- Seals the lid of a clean transport box against dust and splashes; it is not a pressure seal.
- Datum: middle of the lid groove's floor. The groove is 4 mm wide, 5.6 deep, with 0.5 mm floor corners. Its centreline is a rounded rectangle, 152 × 161 mm, corner radius 16.5.
- A tongue with a top 2.8 mm wide enters centrally and stops 3.2 mm from the floor. It may come 0.4 mm closer under load.
- The lid latches by hand, so the whole ring may push back with 10 N at most.
- In air freight, pressure inside must escape, and air must return at about 1.5 kPa or the lid is sucked fast.
- It stays in the lid when opened, yet pulls out by hand for washing at 50 °C. No glue.
- Quantity: 30,000 a year.

Ten newtons over some 600 mm of seal rules out squeezing a solid section, so a thin lip does the sealing by bending. I mould the ring in one piece from a TPE of 50 Shore A.

The section is 4 mm high, so the tongue takes up 0.8 mm, or 20%; the extra 0.4 mm makes it 30%. The upper half is a base whose shoulders are 4.4 mm wide. The 4 mm groove grips it by 0.2 mm a side, without glue. The base narrows toward its back to clear the groove's corners.

The lip is 0.6 mm thick with a round tip and leans outward, so pressure inside lifts it and escapes. At the middle of each end it twists over 5 mm into a stretch 24 mm long and 0.35 mm thick that leans inward and lets air back. The opening pressures need testing. The mould parts at the shoulders, so back and lip carry no flash.

The part in CadQuery (millimetres):

```python
"""Gasket. The groove's walls grip its base. Its lip leans outward and lets overpressure out; at the middle of each end
it twists over into a thin stretch that leans inward and lets air back in at 1 to 1.5 kPa."""

import math

import cadquery as cq

RIM_W, RIM_L, RIM_R = 159, 168, 20
LIP_T, GROOVE_W, GROOVE_R = 1.5, 4, 0.5
SEAL = LIP_T + GROOVE_W / 2
GASKET_H = 4
GASKET_BASE = 2
GASKET_WAIST = 1
GASKET_GRIP = 0.2
GASKET_LIP = (-1.6, 0.45, 0.6)  # root and tip, outward from the groove's middle, and thickness
INLET_LIP, INLET_L, INLET_TWIST = (1.6, -0.75, 0.35), 24, 5


def lip_section(origin, root, tip, thickness):
    """The gasket's slanted lip, with a round tip."""
    top, bottom = -GASKET_BASE, thickness / 2 - GASKET_H
    length = math.hypot(tip - root, bottom - top)
    angle = math.degrees(math.atan2(bottom - top, tip - root))
    return (
        cq.Workplane("YZ", origin=origin)
        .center((root + tip) / 2, (top + bottom) / 2)
        .slot2D(length + thickness, thickness, angle)
    )


def half_loop(start):
    """The groove's middle line, from the back at x = start around the right side to the front."""
    r = RIM_R - SEAL
    return (
        cq.Workplane("XY")
        .moveTo(start, y)
        .lineTo(x - r, y)
        .tangentArcPoint((r, -r))
        .lineTo(x, r - y)
        .tangentArcPoint((-r, -r))
        .lineTo(start, -y)
    )


back, shoulder, foot = GROOVE_W / 2 - GROOVE_R, GROOVE_W / 2 + GASKET_GRIP, GROOVE_W / 2 - GASKET_GRIP
side = [(foot, -GASKET_BASE), (shoulder, -GASKET_WAIST), (back, 0)]
x, y, start = RIM_W / 2 - SEAL, RIM_L / 2 - SEAL, INLET_L / 2 + INLET_TWIST
stations = [(-start, GASKET_LIP), (-INLET_L / 2, INLET_LIP), (INLET_L / 2, INLET_LIP), (start, GASKET_LIP)]
sections = [lip_section((at, y, 0), *sizes) for at, sizes in stations]

inlet = cq.Solid.makeLoft([section.val() for section in sections], True)
lip = sections[-1].sweep(half_loop(start)).union(cq.Workplane(obj=inlet))

half_base = (
    cq.Workplane("YZ", origin=(0, y, 0))
    .polyline(side + [(-across, z) for across, z in reversed(side)])
    .close()
    .sweep(half_loop(0))
)
base = half_base.union(half_base.rotate((0, 0, 0), (0, 0, 1), 180))
gasket = base.union(lip).union(lip.rotate((0, 0, 0), (0, 0, 1), 180))

result = gasket
```
